The plinth of a museum exhibit needs a floor that ties its four walls together and passes the hold-down force to a steel plate below. Datum: the middle of the panel.

The walls' inner faces are 314 mm apart, with grooves 9 mm deep and 18.2 mm high. The steel plate lies flat against the underside. Three sets of M8 hardware meet the panel:

- plate bolts at (±135, ±60), which turn into threaded inserts 15 mm long that need an 11 mm bore
- studs of the levelling feet at (±142.5, ±142.5), which stand 11 mm above the plate
- hold-down bolts at (±105, ±75), passing right through, with 24 mm washers on top and 1.25 kN in each

It stays indoors and out of sight. We build one plinth a year.

An 18 mm MDF panel fills the 18.2 mm grooves with room for glue and is thick enough for the 15 mm inserts. It is 331.6 mm square, so each edge enters its groove by 8.8 mm and stops 0.2 mm short of the end. The walls can then close fully at their corners.

All holes go straight through, so one routing set-up does everything. Inserts and foot studs share one size, 11 mm: the inserts cut their thread in it, and the 8 mm studs stand free in it. The hold-down bolts get 9 mm.

Under a 24 mm washer the board bears 1,250 N / 389 mm2 = 3.2 MPa. The steel plate backs it directly, so it is squeezed rather than bent.

Nobody sees the panel, so it stays bare, which the glue needs anyway.

CAD program (build123d, mm):

```python
"""Bottom."""

from build123d import *

PLINTH = 350
BOARD, GROOVE, FIT = 18, 9, 0.2  # MDF panels, depth of their grooves, play in them
INSIDE = PLINTH / 2 - BOARD
FLOOR_PANEL = 2 * (INSIDE + GROOVE - FIT)
FOOT_PITCH = 285
BOLT_PITCH = (270, 120)
ANCHOR_PITCH = (210, 150)
CLEAR = {3: 3.4, 3.9: 4.5, 4: 4.5, 6: 6.6, 8: 9, 10: 10.2}
INSERT_PILOT = 11  # for the M8 inserts of the ballast plate's bolts; holes of this size also take the ends of the feet's studs
UP = (Align.CENTER, Align.CENTER, Align.MIN)


def corners(x, y=None):
    """Four points, x by y apart."""
    return [(a * x / 2, b * (y or x) / 2) for a in (-1, 1) for b in (-1, 1)]


with BuildPart() as bottom:
    Box(FLOOR_PANEL, FLOOR_PANEL, BOARD, align=UP)
    with Locations(*corners(*BOLT_PITCH), *corners(FOOT_PITCH)):
        Hole(INSERT_PILOT / 2)
    with Locations(*corners(*ANCHOR_PITCH)):
        Hole(CLEAR[8] / 2)

result = bottom.part
```
